Dust must be kept out of the joint between a motor's rear housing and the connector block on top of it.

All sizes are centred on the block's opening. That opening is 34.5 × 41 mm with R4.5 corners, and it must stay clear for leads. The housing has a shallow pocket facing it, 38.9 × 45.4 mm with R6.7 corners and 0.8 mm deep. Two 4-40 screws outside the pocket pull the block down until metal meets metal, because that contact carries the earth.

The block is lowered by hand with 19 leads hanging from it, so the seal has to stay in place by itself. The joint reaches 100 °C and is opened for service. We use 1,000 a year.

The pocket's depth decides the thickness. Sheet 1 mm thick in a 0.8 mm seat is squeezed 20%, and the metal faces still meet. I choose EPDM of 50 Shore A, which is soft enough for two screws and stands 100 °C.

The frame is 2 mm wide. It follows the block's opening inside, and outside it measures 38.5 × 45 mm with R6.5 corners. That leaves 0.2 mm to the pocket's wall. Squeezed rubber keeps its volume, so it spreads into this gap and over the free inner edge.

The sheet has an adhesive back, so the gasket stays in the pocket while the block and its leads come down. A steel-rule die cuts both outlines at once and is cheap enough for 1,000 a year.

The model, in CadQuery:

```python
"""Block gasket."""

import cadquery as cq

HOUSING_L = 47.3
GASKET_T = 1
GASKET_W = 2
POCKET_CORNER = 4.5
BLOCK_FRONT_WALL = 9.5
BLOCK_WALL = 3.3
BLOCK_ROOM_W = 41
BLOCK_ROOM_L = HOUSING_L - BLOCK_FRONT_WALL - BLOCK_WALL
ROOM_SIZE = (BLOCK_ROOM_L, BLOCK_ROOM_W, POCKET_CORNER)


def grown(size, by):
    length, width, corner = size
    return length + 2 * by, width + 2 * by, corner + by


def rounded_block(length, width, corner):
    return (
        cq.Workplane("XY")
        .rect(length, width)
        .extrude(GASKET_T)
        .edges("|Z")
        .fillet(corner)
    )


opening = ROOM_SIZE

result = rounded_block(*grown(opening, GASKET_W)).cut(rounded_block(*opening))
```
